- Needed: the piece that passes thrust from a pair of air cylinders to the lever of a leg joint.
- The two pivots are parallel and 20 mm apart.
- Lever end: a tip 6 mm thick with a 5 mm radius, which turns on a 4 mm headed pin with 12.2 mm under its head.
- Cylinder end: a 4 mm ground pin crosses a window 6.8 mm wide and 13 mm high in a block 8 mm thick, centred on the pin.
- The rods' nuts leave 19 mm of width between them.
- Thrust: up to 395 N, push and pull, with the lever swinging up to 37.5° each way.
- Greaseless, dry indoor running.
- Four a year.

With 395 N to carry, room matters more than strength. I mill the link from 7075-T6, 12 mm wide and 9 mm high, so it passes between the nuts.

One end is slit 6.8 mm wide, to 10 mm past its pin, for the lever's tip, leaving two cheeks of 2.6 mm. The other end is thinned to a 6 mm tongue that enters the window. A web 3.5 mm long joins them, and its shoulder lies 2.5 mm from the cylinders' block when the link is straight.

The tongue is bored 5.5 mm for a PTFE-lined bush, which runs without grease. Its pressure is 395 / (4 × 6) = 16 MPa. The weakest section is the tongue beside that bush: 6 × 3.5 = 21 mm², or 19 MPa. The headed pin at the slit end needs only a plain 4 mm hole, since the lever turns on it.

CAD program (CadQuery, mm):

```python
"""Short link."""

import cadquery as cq

LINK_W, LINK_R, LINK_PIN = 12, 4.5, 4
LINK_SLOT, LINK_WEB = 12, 3.5  # the depth of the lever's slot, half the link at most, and the metal behind it
BUSH_SEAT = 5.5
BUSH_LEAD = 0.3
TONGUE = 6
TONGUE_PLAY = 0.8


def slot_depth(long):
    return min(LINK_SLOT, long / 2)


def lever_slot(link, long):
    """The end of a link that takes the lever's tip, and its pin."""
    slot = cq.Workplane("XY").box(2 * LINK_SLOT, 2 * LINK_R, TONGUE + TONGUE_PLAY).translate((slot_depth(long) - LINK_SLOT, 0, 0))
    pin = cq.Workplane("XY").circle(LINK_PIN / 2).extrude(LINK_W, both=True)
    return (
        link.cut(slot)
        .cut(pin)
        .faces("<Z or >Z")
        .edges("%CIRCLE")
        .filter(lambda e: abs(e.radius() - LINK_PIN / 2) < 0.01)
        .chamfer(BUSH_LEAD)
    )


def bush_seat(link, x, y):
    seat = cq.Workplane("XY").center(x, y).circle(BUSH_SEAT / 2).extrude(TONGUE, both=True)
    return (
        link.cut(seat)
        .edges("%CIRCLE")
        .filter(lambda e: abs(e.radius() - BUSH_SEAT / 2) < 0.01)
        .chamfer(BUSH_LEAD)
    )


def make_link(long):
    link = cq.Workplane("XY").center(long / 2, 0).slot2D(long + 2 * LINK_R, 2 * LINK_R).extrude(LINK_W / 2, both=True)
    for side in (1, -1):
        link = link.cut(
            cq.Workplane("XY")
            .box(long, 2 * LINK_R, (LINK_W - TONGUE) / 2)
            .translate((slot_depth(long) + LINK_WEB + long / 2, 0, side * (LINK_W + TONGUE) / 4))
        )
    link = lever_slot(link, long)
    return bush_seat(link, long, 0)


result = make_link(20)
```
